- Holds the lower part of a robot's plastic front panel at a fixed distance from an upright sheet wall.
- Datum: front face of the wall, midway between two 5.5 mm holes 300 mm apart on a level line. The wall is 2 mm thick, and screws can only be driven from behind it.
- The panel's inner face is 116 mm ahead of the wall at each hole and 133 mm ahead at the middle. At the holes it slopes back outward by about 13 degrees.
- The panel comes on after this part is fixed and may show no screws. This part sets its position.
- A person may lean on the panel with 200 N over one hole.
- Outdoors, behind the panel; damp but not wet.
- 50 a year.

The panel is bowed, and 50 a year doesn't pay for a mould, so I print the stay in PA12 powder and cut its front to the panel's inner surface, less 0.1 mm for adhesive.

Two round posts stand over the holes. They are 26 mm across with a 20 mm bore. Even at the cross hole about 168 mm² is left, where a 200 N push gives 1.2 MPa, so the 3 mm wall is ample. Each foot has a 6 mm bore, 14 mm deep, for an M5 threaded insert, since the screws come from behind.

Towards the panel each post widens to a 42 mm pad, which gives the adhesive area. A 3 mm web joins the posts and follows the panel between them. It is 22 mm deep at the posts and about 39 mm at the middle, and it sets the posts' spacing before the panel is on. An 8 mm cross hole in each post lets loose powder out.

The part in FreeCAD (millimetres):

```python
"""Lower face stay, in the robot's coordinates: x is level along the wall, -y points to the panel, z is up.

The brief's datum lies at (0, -337, 492). The locker is the robot's upper body; the panel is its front.
"""

import FreeCAD as App
import Part
from FreeCAD import Vector

MID_Y = 5
BAR = 30
HOOP_Y = 325
SHEET = 2
WALL_Y = HOOP_Y + BAR / 2  # from the locker's middle to the wall's back face
WALL = 3
BOND = 0.1
RECESS_X = 268
LOCKER_ROWS = [(258, 40, -335, 300, 0), (258, 95, -378, 350, 0), (280, 150, -408, 400, 0), (322, 207, -436, 450, 0), (350, 260, -450, 490, 0),
               (385, 294, -460, 522, 0), (406, 305, -465, 536, 0), (416, 308, -467, 539, 0), (424, 310, -468, 541, 1), (432, 311, -469, 543, 1),
               (446, 312, -471, 546, 1), (505, 315, -476, 551, 1), (640, 313, -476, 546, 1), (800, 308, -466, 526, 1), (920, 302, -453, 505, 1),
               (975, 296, -444, 492, 1), (1014, 288, -434, 481, 0.5), (1058, 266, -412, 464, 0), (1086, 205, -358, 420, 0), (1097, 100, -270, 330, 0),
               (1098, 30, -200, 250, 0)]
STAY_D = 26


def contour(profile):
    """Corners of a turned section in x and z, from (diameter, height) or (diameter, height, chamfer)."""
    points, out = [Vector(p[0] / 2, 0, p[1]) for p in profile], []
    for k, p in enumerate(profile):
        if len(p) > 2:
            for i in (-1, 1):
                way = points[(k + i) % len(points)] - points[k]
                out.append(points[k] + way.normalize() * p[2])
        else:
            out.append(points[k])
    return out


def turned(profile):
    points = contour(profile)
    face = Part.Face(Part.makePolygon(points + points[:1]))
    return face.revolve(Vector(0, 0, 0), Vector(0, 0, 1), 360)


def blend(points, steps, closed):
    """Points on the smooth curve that a control polygon guides."""
    p = [points[-1], *points, *points[:2]] if closed else [points[0] * 2 - points[1], *points, points[-1] * 2 - points[-2]]
    spots = [(i, k / steps) for i in range(len(p) - 3) for k in range(steps)] + ([] if closed else [(len(p) - 4, 1)])
    return [(p[i] * (1 - t) ** 3 + p[i + 1] * (3 * t**3 - 6 * t * t + 4) + p[i + 2] * (3 * (t + t * t - t**3) + 1) + p[i + 3] * t**3) * (1 / 6) for i, t in spots]


def sculpted(halves, inset, steps):
    """A symmetric loft through smoothed half outlines, its surface moved inward by inset."""
    rings = [blend([Vector(-x, y, z) for x, y, z in h[:0:-1]] + [Vector(*p) for p in h[:-1]], steps, True) for h in halves]
    grid = list(zip(*(blend(list(column), steps, False) for column in zip(*rings))))
    wires, n = [], len(grid[0])
    for j, ring in enumerate(grid):
        below, above = grid[max(j - 1, 0)], grid[min(j + 1, len(grid) - 1)]
        moved = [p - (ring[(i + 1) % n] - ring[i - 1]).cross(above[i] - below[i]).normalize() * inset for i, p in enumerate(ring)]
        if j in (0, len(grid) - 1):
            moved = [Vector(p.x, p.y, moved[0].z) for p in moved]
        curve = Part.BSplineCurve()
        curve.interpolate(Points=moved, PeriodicFlag=True, Parameters=[float(i) for i in range(n + 1)])
        wires.append(Part.Wire([curve.toShape()]))
    return Part.makeLoft(wires, True, False, False, 8)


def locker_half(z, w, nose, tail, sunk):
    """Half an outline of the locker: bowed face, front pillar, side recess, rear pillar and tail."""
    k = w / 312
    front, y0, y1 = w - 18 * k, max(-358, nose + 94 * k), min(398, tail - 98 * k)
    recess = [(front, y0 + 14), (front, y0 + 24), (front + k, y0 + 50), (w - 6 * k, (y0 + y1) / 2 - 110), (w - 2 * k, (y0 + y1) / 2 + 70), (w, y1 - 85), (w, y1 - 56), (w, y1 - 44)]
    plan = [(0, nose), (90 * k, nose + 4 * k), (185 * k, nose + 26 * k), (253 * k, nose + 52 * k), (front - 6 * k, nose + 80 * k), (front, y0)]
    plan += [(x + (min(RECESS_X, x + 6) - x) * sunk, y) for x, y in recess]
    plan += [(w, y1), (w, y1 + 14 * k), (w, tail - 72 * k), (w - 32 * k, tail - 26 * k), (200 * k, tail - 10 * k), (100 * k, tail - k), (0, tail)]
    return [(x, y, z) for x, y in plan]


def locker_body(inset=0):
    return sculpted([locker_half(*row) for row in LOCKER_ROWS], inset, 2)


def skin_at(body, start, way):
    """Where a line from inside the locker meets its skin."""
    inside = body.common(Part.makeLine(start, start + way * 1000))
    return max((v.Point for v in inside.Vertexes), key=lambda point: point.dot(way))


# local x is level along the wall, local y is up, local z points to the panel
plane, half = App.Placement(Vector(0, MID_Y - WALL_Y - SHEET, 492), App.Rotation(Vector(1, 0, 0), 90)), 150
pad, bore, (web, deep) = 42, STAY_D - 6, (3, 22)

inner = locker_body(WALL)
reach = []
for s in (-1, 1):
    start = plane.multVec(Vector(s * half, 0, 0))
    reach.append((skin_at(inner, start, Vector(0, -1, 0)) - start).Length)

low, high = min(reach) - deep, max(reach) + 40
stay = Part.makeBox(2 * half, web, high - low, Vector(-half, -web / 2, low))
for s, long in zip((-1, 1), reach):
    spot = Vector(s * half, 0, 0)
    post = turned([(0, 0), (STAY_D, 0, 1), (STAY_D, long - 22), (pad, long - 9), (pad, long + 20), (0, long + 20)])
    hollow = turned([(0, 0), (6, 0), (6, 14), (bore, 21), (bore, long - 22, 4), (0, long - 22)])
    vent = Part.makeCylinder(8 / 2, 2 * STAY_D, Vector(s * half, -STAY_D, long - 50), Vector(0, 1, 0))
    stay = stay.fuse(post.translated(spot))
    stay = stay.cut(hollow.translated(spot)).cut(vent)
stay.Placement = plane

result = stay.common(locker_body(WALL + BOND))
Part.show(result)
```
